Closing the rear of a servo motor, this piece carries the rear bearing, the encoder and two cable connectors. Depths run back from the housing's rear face; x, y and angles are about the shaft axis, seen from the rear.

- Housing: 62 mm bore; M4 threads at x ±28, y ±25; 3 mm dowel at radius 35, 300°.
- Bearing: 26 mm outside, from 6.5 to 14.5 mm, 85 N radial. It slides, with a spring and shim (1.6 mm together) behind it.
- Encoder: 20 mm pilot, seat at 18.5 mm, M2.5 screws on a 46 mm circle at −30° and 150°.
- Connectors on top: 25.7 mm square bases at x ±14.3, depth 13; M2.5 holes 19.8 mm apart; 18 mm necks.
- Live pins end 0.65 mm ahead of the face; keep 2.5 mm of air.
- Winding: its potting fills the housing's bore up to 7 mm ahead of the face and is 56 mm across from there; the 54 mm connection board on it ends 1.25 mm ahead of the face.
- Passing through: a 14 x 6 mm socket at radius 23.4, 52°, and a 5 mm plug at 24.2, 210°.
- An earth screw and a removable dustproof cover.
- Within 80 mm square; 5,000 a year.

So many bosses and openings in one shell call for die-casting, here in A380. The spigot, joint face and bearing seat are turned in one holding, which keeps the shaft in line with the stator.

The connector bases are 25.7 mm long and fit on a shield of 31 mm. Its top is milled flat 34.5 mm above the axis, with two 18.5 mm ports for the necks.

A web from 2 to 5 mm parts the winding from the encoder's room and stands 2.65 mm from the live pins. A window and a round hole let the socket and plug through. On the web stands a 34 mm hub. Its 26 mm H7 seat ends at 16.1 mm, which leaves the 1.6 mm for spring and shim. The encoder's pilot continues behind it, with two pillars for the ears.

The corners are cored from both ends to seats for long M4 screws. A 1.5 mm lip places the cover, an O-ring groove seals the spigot, and an M3 boss takes the earth.

CAD program (CadQuery, mm):

```python
"""Rear shield."""

import math
import cadquery as cq

FLANGE_T = 9
TAP_DRILL = {2.5: 2.05, 3: 2.5, 4: 3.3}
PITCH = {2.5: 0.45, 3: 0.5, 4: 0.7}
CLEAR_M4 = 4.5
DRILL_POINT = 140
SCREW_CIRCLE = 70
TIE_X, TIE_Y, TIE_SEAT, TIE_WEB, TIE_CORE_D, TIE_SINK = 28, 25, 27, 4, 6, 8.2  # the four screws of the rear shield
COVER_SCREW_R = 28.5
COVER_THREAD = 7.5
SMALL_THREAD = 4.8
EARTH_THREAD = 6.4
REAR_DOWEL_ANGLE = 300
DOWEL_HOLE = 3.2
DOWEL_HOLE_DEPTH = 3.4
STOCK, CORED_STOCK = 0.5, 0.3  # on cast faces that are machined, and in cored holes
INNER_DRAFT = 2
LEAD_IN, CAST_FILLET = 0.5, 0.7
SPIGOT_L, SPIGOT_PLAY = 6, 0.03
GROOVE_W = 2
GROOVE_DEPTH = 1.15
GROOVE_AT = 1.2
HOUSING_L = 56.5
STATOR_D = 62
SHIELD, SHIELD_L, SHIELD_R, SHIELD_DRAFT = 70.4, 31, 9, 0.7
PAD = 34.5  # the milled top, above the axis
LIP, LIP_H, LIP_R = 66, 1.5, 7  # locates the cover
ROOM, ROOM_R, ROOM_DRAFT = 62, 1.8, 1.5
WEB_FRONT, WEB_BACK = 2, 5  # 3.2 of air from the board's copper, and 2.6 from the tips of its pins
SPIGOT_BORE = 57.6
HUB_D, HUB_FILLET, PILLAR_R, TIE_BOSS_R, COVER_BOSS_R = 34, 1.5, 3.5, 5.5, 3.2
LEDGE, LEDGE_MID, LEDGE_OUT = 27.3, 7.3, 21.3  # metal under the connector screws
ENCODER_SEAT, ENCODER_PILOT, ENCODER_CIRCLE, ENCODER_ANGLE = 18.5, 20, 46, -30
EARTH_X, EARTH_SEAT, EARTH_W, EARTH_SPOT = 21.2, 15, 6.5, 6.7
WINDOW_PLAY, WINDOW_R, SWITCH_HOLE, SWITCH_HOLE_R = 0.5, 1.5, 6, 24.2  # ways through the web for the phase socket and the switch's plug
PORT_D, PORT_FLOOR = 18.5, 26.5  # under each connector
HOUSING_AT = FLANGE_T
SHIELD_AT = HOUSING_AT + HOUSING_L
REAR_BEARING_AT = 72
REAR_BEARING = (10, 26, 8, 15.1, 21, 4.8, 7)  # 6000-2RS C3, slides under its preload
WAVE_HIGH = 1.4
SHIM_T = 0.2
SHAFT_CLIP_AT = REAR_BEARING_AT + REAR_BEARING[2]
SEAT_FLOOR = SHAFT_CLIP_AT + WAVE_HIGH + SHIM_T - SHIELD_AT
TEETH = 12
STATOR_ANGLE = 90  # of the first tooth
PHASE_SOCKET_R = 23.4
PHASE_SOCKET_ANGLE = 52
PHASE_SOCKET_W = 14
PHASE_SOCKET_T = 6
SWITCH_TOOTH = 4
TOOTH_PITCH = 360 / TEETH
SWITCH_ANGLE = STATOR_ANGLE + SWITCH_TOOTH * TOOTH_PITCH
SHAFT_EDGE = 0.3
CONNECTOR_X, CONNECTOR_AT = 14.3, 78.5
BASE_HOLES = 19.8


def polar(radius, angle):
    return radius * math.cos(math.radians(angle)), radius * math.sin(math.radians(angle))


def slope(angle):
    return math.tan(math.radians(angle))


TIE_SCREWS = [(x * TIE_X, y * TIE_Y) for x, y in ((1, 1), (-1, 1), (-1, -1), (1, -1))]
COVER_SCREWS = [polar(COVER_SCREW_R, 90 * k) for k in range(4)]
ENCODER_SCREWS = [polar(ENCODER_CIRCLE / 2, ENCODER_ANGLE + 180 * k) for k in range(2)]
REAR_DOWEL = polar(SCREW_CIRCLE / 2, REAR_DOWEL_ANGLE)
PORTS = [(side * CONNECTOR_X, CONNECTOR_AT - SHIELD_AT) for side in (1, -1)]
BASE_SCREWS = [(x + i * BASE_HOLES / 2, z + j * BASE_HOLES / 2) for x, z in PORTS for i, j in ((1, -1), (1, 1), (-1, 1), (-1, -1))]


def level(z):
    """A workplane across the motor."""
    return cq.Workplane("XY", origin=(0, 0, z))


def turn(points):
    """A round piece from its half section (radius, z)."""
    return cq.Workplane("XZ").polyline(points).close().revolve(360, (0, 0, 0), (0, 1, 0))


def rounded(width, height, radius):
    return cq.Sketch().rect(width, height).vertices().fillet(radius).reset()


def place(tool, points):
    """Copies of a tool at the points of a workplane."""
    return points.eachpoint(lambda loc: tool.moved(loc), True)


def rims(body, z):
    """The circles about the axis at one height, from the smallest to the largest."""
    circles = [e for e in body.edges("%CIRCLE").vals() if (e.Center() - cq.Vector(0, 0, z)).Length < 0.01]
    return sorted(circles, key=lambda e: e.radius())


def core_pin(d, depth, angle=INNER_DRAFT, way=-1):
    """A round core that goes down from z = 0, or up with way = 1."""
    return cq.Solid.makeCone(d / 2, d / 2 - depth * slope(angle), depth, cq.Vector(0, 0, 0), cq.Vector(0, 0, way))


def drilled_depth(size, thread):
    return thread + 2 * PITCH[size]


def drill_point(d):
    return d / 2 / slope(DRILL_POINT / 2)


def tapped_hole(size, thread):
    """A blind hole that goes down from z = 0, with the drill's point."""
    d, depth = TAP_DRILL[size], drilled_depth(size, thread)
    return turn([(0, 0), (size / 2, 0), (size / 2, -thread), (d / 2, -thread), (d / 2, -depth), (0, -depth - drill_point(d))]).val()


def spigot(bore, root, way):
    """The turned outline of a spigot for a bore, from its root to its tip, with the O-ring groove."""
    r = (bore - SPIGOT_PLAY) / 2
    floor = bore / 2 - GROOVE_DEPTH
    steps = [(r, 0), (r, GROOVE_AT), (floor, GROOVE_AT), (floor, GROOVE_AT + GROOVE_W), (r, GROOVE_AT + GROOVE_W), (r, SPIGOT_L - LEAD_IN), (r - LEAD_IN, SPIGOT_L)]
    return [(radius, root + way * z) for radius, z in steps]


def room_section(inset):
    """The section of the room, less the screw bosses, with its walls moved inward by the draft."""
    tie_boss = rounded(4 * TIE_BOSS_R + 2 * inset, 4 * TIE_BOSS_R + 2 * inset, TIE_BOSS_R + inset)
    ledge = rounded(2 * LEDGE_MID + 2 * inset, ROOM - 2 * LEDGE + 2 * inset, 1 + inset)
    ledge_corners = cq.selectors.BoxSelector(
        (-COVER_BOSS_R - inset, LEDGE - inset - 0.01, -1), (COVER_BOSS_R + inset, LEDGE - inset + 0.01, 1)
    )
    return (
        cq.Sketch()
        .rect(ROOM - 2 * inset, ROOM - 2 * inset)
        .push([(side * x, y) for side in (1, -1) for x, y in ((LEDGE_OUT + 2 * TIE_BOSS_R, TIE_Y + TIE_BOSS_R), (TIE_X + TIE_BOSS_R, -TIE_Y - TIE_BOSS_R))])
        .each(lambda loc: tie_boss.moved(loc), mode="s")
        .reset()
        .push([cq.Location(cq.Vector(*polar(COVER_SCREW_R + COVER_BOSS_R, 90 * k), 0), cq.Vector(0, 0, 1), 90 * k) for k in range(4)])
        .slot(2 * COVER_BOSS_R, 2 * COVER_BOSS_R + 2 * inset, mode="s")
        .reset()
        .push([(0, ROOM / 2)])
        .each(lambda loc: ledge.moved(loc), mode="s")
        .reset()
        .vertices(">X or <X or >Y or <Y")
        .fillet(ROOM_R - inset)
        .reset()
        .vertices(ledge_corners)
        .fillet(ROOM_R - inset)
        .reset()
    )


def shield_room():
    """The core that forms the room for the encoder and the leads, less the screw bosses. It runs from the shield's web to its back."""
    depth = SHIELD_L + LIP_H - WEB_BACK
    return (
        level(WEB_BACK)
        .placeSketch(room_section(depth * slope(ROOM_DRAFT)), room_section(0).moved(cq.Location(cq.Vector(0, 0, depth))))
        .loft(ruled=True)
    )


def bearing_hub():
    """The bearing hub with the encoder's pillars, and fillets between them."""
    end = ENCODER_CIRCLE / 2
    fillet_y = PILLAR_R + HUB_FILLET
    fillet_x = math.sqrt((HUB_D / 2 + HUB_FILLET) ** 2 - fillet_y**2)
    share = HUB_D / (HUB_D + 2 * HUB_FILLET)
    x, y = share * fillet_x, share * fillet_y  # where the fillets meet the hub
    return (
        level(WEB_BACK)
        .moveTo(fillet_x, -PILLAR_R)
        .lineTo(end, -PILLAR_R)
        .tangentArcPoint((end, PILLAR_R), relative=False)
        .lineTo(fillet_x, PILLAR_R)
        .tangentArcPoint((x, y), relative=False)
        .threePointArc((0, HUB_D / 2), (-x, y))
        .tangentArcPoint((-fillet_x, PILLAR_R), relative=False)
        .lineTo(-end, PILLAR_R)
        .tangentArcPoint((-end, -PILLAR_R), relative=False)
        .lineTo(-fillet_x, -PILLAR_R)
        .tangentArcPoint((-x, -y), relative=False)
        .threePointArc((0, -HUB_D / 2), (x, -y))
        .tangentArcPoint((fillet_x, -PILLAR_R), relative=False)
        .close()
        .extrude(ENCODER_SEAT + STOCK - WEB_BACK, taper=INNER_DRAFT)
        .rotate((0, 0, 0), (0, 0, 1), ENCODER_ANGLE)
    )


def shield_casting():
    back, tip, seat = SHIELD_L + LIP_H, -SPIGOT_L - STOCK, REAR_BEARING[1] / 2 - STOCK
    floor, pilot = SEAT_FLOOR - STOCK, ENCODER_PILOT / 2 - STOCK
    casting = level(-STOCK).placeSketch(rounded(SHIELD, SHIELD, SHIELD_R)).extrude(SHIELD_L + STOCK, taper=SHIELD_DRAFT)
    casting = casting.union(level(SHIELD_L).placeSketch(rounded(LIP, LIP, LIP_R)).extrude(LIP_H, taper=INNER_DRAFT))
    # spigot
    casting = casting.union(place(core_pin(STATOR_D + 2 * STOCK, SPIGOT_L), level(-STOCK)))
    # room for the connection board
    casting = casting.cut(place(core_pin(SPIGOT_BORE, WEB_FRONT - tip, INNER_DRAFT + 1, way=1), level(tip)))
    casting = casting.cut(shield_room())
    casting = casting.union(bearing_hub())
    core = [(0, WEB_FRONT), (seat + 0.1, WEB_FRONT), (seat - 0.4, floor), (pilot, floor), (pilot - 0.2, ENCODER_SEAT + STOCK), (0, ENCODER_SEAT + STOCK)]
    casting = casting.cut(turn(core))
    casting = casting.newObject([rims(casting, -STOCK)[0], rims(casting, WEB_FRONT)[-1], rims(casting, floor)[-1]]).fillet(CAST_FILLET)
    # earth boss
    casting = casting.union(
        level(WEB_BACK)
        .center(EARTH_X, 0)
        .rect(4 * PILLAR_R, EARTH_W)
        .extrude(EARTH_SEAT + STOCK - WEB_BACK, taper=INNER_DRAFT)
    )
    # where the earth boss meets the hub and the cover screw's boss
    casting = (
        casting.edges()
        .filter(
            lambda e: 2 < abs(e.Center().x - EARTH_X) < 2 * PILLAR_R
            and abs(e.Center().y) < EARTH_W / 2
            and WEB_BACK + 0.01 < e.Center().z < EARTH_SEAT + STOCK + 0.01
        )
        .fillet(2 * CAST_FILLET)
    )
    casting = casting.edges().filter(lambda e: abs(e.Center().z - WEB_BACK) < 0.01).fillet(CAST_FILLET)
    casting = casting.cut(
        place(core_pin(SWITCH_HOLE, WEB_BACK - WEB_FRONT, way=1), level(WEB_FRONT).pushPoints([polar(SWITCH_HOLE_R, SWITCH_ANGLE)]))
    )
    # window for the phase socket
    casting = casting.cut(
        cq.Workplane("XY", origin=(PHASE_SOCKET_R, 0, WEB_FRONT))
        .placeSketch(rounded(PHASE_SOCKET_T + 2 * WINDOW_PLAY, PHASE_SOCKET_W + 2 * WINDOW_PLAY, WINDOW_R))
        .extrude(WEB_BACK - WEB_FRONT, taper=INNER_DRAFT)
        .rotate((0, 0, 0), (0, 0, 1), PHASE_SOCKET_ANGLE)
    )
    # the corners are cored from both sides, up to the screws' seats
    casting = casting.cut(place(core_pin(TIE_CORE_D, TIE_SEAT - TIE_WEB + STOCK, ROOM_DRAFT, way=1), level(-STOCK).pushPoints(TIE_SCREWS)))
    casting = casting.cut(place(core_pin(TIE_SINK - 2 * CORED_STOCK, back - TIE_SEAT - STOCK), level(back).pushPoints(TIE_SCREWS)))
    return casting


seat, pilot, back = REAR_BEARING[1] / 2, ENCODER_PILOT / 2, SHIELD_L + LIP_H
shield = shield_casting()
turned = [(SHIELD, 0), *spigot(STATOR_D, 0, -1), (0, -SPIGOT_L), (0, -2 * SPIGOT_L), (SHIELD, -2 * SPIGOT_L)]
shield = shield.cut(turn(turned))
bore = [(0, WEB_FRONT), (seat + LEAD_IN, WEB_FRONT), (seat, WEB_FRONT + LEAD_IN), (seat, SEAT_FLOOR), (pilot, SEAT_FLOOR),
        (pilot, ENCODER_SEAT - SHAFT_EDGE), (pilot + SHAFT_EDGE, ENCODER_SEAT), (0, ENCODER_SEAT)]
shield = shield.cut(turn(bore))
# encoder seat
shield = shield.cut(level(ENCODER_SEAT).circle(HUB_D / 2 + 1).extrude(2 * STOCK))
shield = shield.cut(
    level(ENCODER_SEAT)
    .rect(ENCODER_CIRCLE + 2 * PILLAR_R, 2 * PILLAR_R + 1)
    .extrude(2 * STOCK)
    .rotate((0, 0, 0), (0, 0, 1), ENCODER_ANGLE)
)
shield = shield.cut(level(0).pushPoints(TIE_SCREWS).circle(CLEAR_M4 / 2).extrude(TIE_SEAT))
shield = shield.cut(level(TIE_SEAT).pushPoints(TIE_SCREWS).circle(TIE_SINK / 2).extrude(back - TIE_SEAT))
shield = shield.cut(place(tapped_hole(3, COVER_THREAD), level(back).pushPoints(COVER_SCREWS)))
shield = shield.cut(place(tapped_hole(2.5, SMALL_THREAD), level(ENCODER_SEAT).pushPoints(ENCODER_SCREWS)))
shield = shield.cut(place(tapped_hole(3, EARTH_THREAD), level(EARTH_SEAT).pushPoints([(EARTH_X, 0)])))
shield = shield.cut(level(EARTH_SEAT).pushPoints([(EARTH_X, 0)]).circle(EARTH_SPOT / 2).extrude(back - EARTH_SEAT))
shield = shield.cut(level(0).pushPoints([REAR_DOWEL]).circle(DOWEL_HOLE / 2).extrude(DOWEL_HOLE_DEPTH))
# the pad for the connectors
shield = shield.cut(cq.Workplane("XY", origin=(0, PAD, 0)).box(SHIELD, 2, 4 * SHIELD_L, centered=(True, False, True)))
shield = shield.cut(cq.Workplane("XZ", origin=(0, PAD, 0)).pushPoints(PORTS).circle(PORT_D / 2).extrude(PAD - PORT_FLOOR))
shield = shield.cut(
    place(tapped_hole(2.5, SMALL_THREAD), cq.Workplane("ZX", origin=(0, PAD, 0)).pushPoints([(z, x) for x, z in BASE_SCREWS]))
)

result = shield
```
